Four decks of a vacuum robot's lift carriage are held between two upright side pieces that run on rails; one design serves both sides.

Datum: its lower end, the middle of its width.

- Decks, 16 mm thick, meet its inner face at mid-heights 61, 145, 229 and 296 mm, each with M6 screws at ±38 mm and a 5 mm dowel at +26 mm. They are slid up from below with 0.5 mm to spare a side. A shim, its thickness chosen at assembly, fills each gap before the screws are tightened; the dowel holes are then reamed through side piece and deck together.
- Two rail blocks on the outer face, centred at 95 and 256 mm, each with four M4 threads, 5 mm deep, on a 26 mm square.
- Its lower end lands on a 20 mm buffer in a cup, whose rim (23 to 30 mm in diameter) is the hard stop.
- A bridge stands beyond 45 mm from the middle, up to 39 mm high.
- M4 threads for cable clips and a sensor's flag: in both edges at 80, 170 and 237 mm, in the edge on the minus side also at 185 mm, and in the inner face at 197 mm, ±38 mm.
- Worst load: the drive presses one side piece on its stop with 7.4 kN.
- Air, 80 °C bakes; 300 a year.

This plate joins all four decks to both rail blocks, so the holes that line up are drilled in one set-up. It is milled from 10 mm 6061 plate.

The upper part is 96 mm wide, to take the deck screws at ±38 mm. Below the lowest deck only a 28 mm tail goes on, since the full width would hit the bridge. The tail spans the cup's 23 mm opening, so after squeezing the buffer it lands on the rim. Tail and rim touch on about 57 mm²: 7,400/57 = 130 MPa, against about 276 MPa that 6061-T6 bears.

The rail blocks' screws go in from the inner face. Their heads lie in 4.4 mm counterbores, because the decks slide past with 0.5 mm to spare. That leaves 5.6 mm under the heads, and an M4 × 10 screw reaches 4.4 mm into the block's 5 mm thread.

Ten millimetres also leave 3 mm either side of the M4 threads in the edges. Two windows, 56 mm wide, save 0.1 kg.

CAD program (build123d, mm):

```python
"""Cheek. x = 0 toward the decks; its tail meets the lower buffer."""

from build123d import *

LIFT_STROKE = 130  # one fork pitch and the pick stroke
OVERTRAVEL = 1
FLANGE_UNDER = 461
BASE_T = 10
DOWEL = (5, 16)
BUFFER_H = 12
BUFFER_FLOOR = 2
CLIP_THREAD = 9.5
CHEEK_CLIP_Z = (105, 195, 262)
RAIL_15 = dict(length=380, width=15, high=15, waist=11, pitch=60, holes=7, hole=4.5, head=7.5, sink=5.3,
               top=28, gap=4.3, block=(39.4, 34), over_caps=61.4, screws=(26, 26), thread=4, deep=5, nipple=24)
BLOCK_Z = (120, 281)
FLAG_SCREW_Z = (CHEEK_CLIP_Z[1], 210)
CHEEK_T = 10
CHEEK_W = 96
DECK_T = 16
DECK_SCREW_Y = 38
DECK_DOWEL_Y = 26
CHEEK_WINDOWS, CHEEK_WINDOW_W, CHEEK_TAIL = [(140, 156), (190, 242)], 56, 28
CARRIAGE_TOP = FLANGE_UNDER - 1 - OVERTRAVEL - LIFT_STROKE
CHEEK_Z = (BASE_T + BUFFER_FLOOR + BUFFER_H + OVERTRAVEL, CARRIAGE_TOP - 1)
TURN_DECK, OUTER_DECK, INNER_DECK = 262, 178, 94  # top faces
CHEEK_INNER_CLIP_Z = 222
CLEARANCE = {1.6: 1.8, 2: 2.4, 3: 3.4, 4: 4.5, 5: 5.5, 6: 6.6}
COARSE = {1.6: 0.35, 2: 0.4, 3: 0.5, 4: 0.7, 5: 0.8, 6: 1, 10: 1.5}
COUNTERBORE = {2: 4.2, 3: 5.8, 4: 7.5, 5: 9.5, 6: 11}
SINK = {3: 4.5, 4: 4.4, 5: 6, 6: 6.5}  # the usual depth of a counterbore
HIGH = (Align.CENTER, Align.CENTER, Align.MAX)
TO_RIGHT, TO_LEFT, TO_BACK, TO_FRONT = Rot(0, 90, 0), Rot(0, -90, 0), Rot(-90, 0, 0), Rot(90, 0, 0)  # where z then points
CUT = Mode.SUBTRACT


def corners(x, y):
    return [(u * x / 2, v * y / 2) for u in (-1, 1) for v in (-1, 1)]


def both_edges(x, width, heights):
    """On the front and the back of an upright that serves either side of the robot."""
    return [Pos(x, y, z) * way for y, way in zip(span(width), (TO_FRONT, TO_BACK)) for z in heights]


def turned(profile, zero=0, mode=Mode.ADD):
    """Revolves (diameter, height) about z; a third size is the radius of that corner. The height zero becomes z = 0."""
    with BuildSketch(Plane.XZ, mode=Mode.PRIVATE) as section:
        Polygon(*[(d / 2, z - zero) for d, z, *_ in profile], align=None)
        for d, z, r in (corner for corner in profile if len(corner) > 2):
            fillet(section.vertices().sort_by_distance((d / 2, z - zero))[0], r)
    revolve(section.sketch, Axis.Z, mode=mode)


def oblong(x, y, r=0):
    with BuildSketch(mode=Mode.PRIVATE) as outline:
        with Locations((sum(x) / 2, sum(y) / 2)):
            Rectangle(x[1] - x[0], y[1] - y[0])
        if r:
            fillet(outline.vertices(), r)
    return outline.sketch


def span(width, middle=0):
    return (middle - width / 2, middle + width / 2)


def drill(mouths, d, depth):
    with Locations(*mouths):
        Cylinder(d / 2, depth, align=HIGH, mode=CUT)


def tap(mouths, m, depth):
    """A blind thread; its core hole runs two pitches further."""
    with BuildPart(mode=Mode.PRIVATE) as hole:
        core, end = m - COARSE[m], -depth - 2 * COARSE[m]
        turned([(0, 0), (m, 0), (m, -depth), (core, -depth), (core, end), (0, end - 0.3 * core)])
    with Locations(*mouths):
        add(hole.part, mode=CUT)


def clear(mouths, m, depth, sink=0):
    """A screw's clearance hole, counterbored if sink is given."""
    with Locations(*mouths):
        Cylinder(CLEARANCE[m] / 2, depth, align=HIGH, mode=CUT)
        if sink:
            Cylinder(COUNTERBORE[m] / 2, sink, align=HIGH, mode=CUT)


DECK_LEVELS = (CARRIAGE_TOP, TURN_DECK, OUTER_DECK, INNER_DECK)
DECK_SCREWS = [Pos(CHEEK_T, y, z - DECK_T / 2 - CHEEK_Z[0]) * TO_RIGHT for z in DECK_LEVELS for y in span(2 * DECK_SCREW_Y)]
DECK_DOWELS = [Pos(CHEEK_T, DECK_DOWEL_Y, z - DECK_T / 2 - CHEEK_Z[0]) * TO_RIGHT for z in DECK_LEVELS]
CHEEK_CLIP_HOLES = both_edges(CHEEK_T / 2, CHEEK_W, [z - CHEEK_Z[0] for z in CHEEK_CLIP_Z])
FLAG_SCREWS = [Pos(CHEEK_T / 2, -CHEEK_W / 2, z - CHEEK_Z[0]) * TO_FRONT for z in FLAG_SCREW_Z]
CHEEK_INNER_HOLES = [Pos(0, y, CHEEK_INNER_CLIP_Z - CHEEK_Z[0]) * TO_LEFT for y in (DECK_SCREW_Y, -DECK_SCREW_Y)]
CHEEK_EDGE_HOLES = CHEEK_CLIP_HOLES + FLAG_SCREWS[1:]
BLOCK_SCREWS = [Pos(0, y, z + dz - CHEEK_Z[0]) * TO_LEFT for z in BLOCK_Z for y, dz in corners(*RAIL_15["screws"])]

z0, top = CHEEK_Z
with BuildPart() as cheek:
    with BuildSketch(Plane.YZ) as outline:
        add(oblong(span(CHEEK_W), (INNER_DECK - DECK_T - z0, top - z0)))
        add(oblong(span(CHEEK_TAIL), (0, top - z0)))
        fillet(outline.vertices().filter_by_position(Axis.Y, 1, top), 6)
        for low, high in CHEEK_WINDOWS:
            add(oblong(span(CHEEK_WINDOW_W), (low - z0, high - z0), 7), mode=CUT)
    extrude(amount=CHEEK_T)
    clear(DECK_SCREWS, 6, CHEEK_T)
    clear(BLOCK_SCREWS, 4, CHEEK_T, SINK[4])
    drill(DECK_DOWELS, DOWEL[0], CHEEK_T)
    tap(CHEEK_EDGE_HOLES, 4, CLIP_THREAD)
    drill(CHEEK_INNER_HOLES, 4, CHEEK_T)

result = cheek.part
```
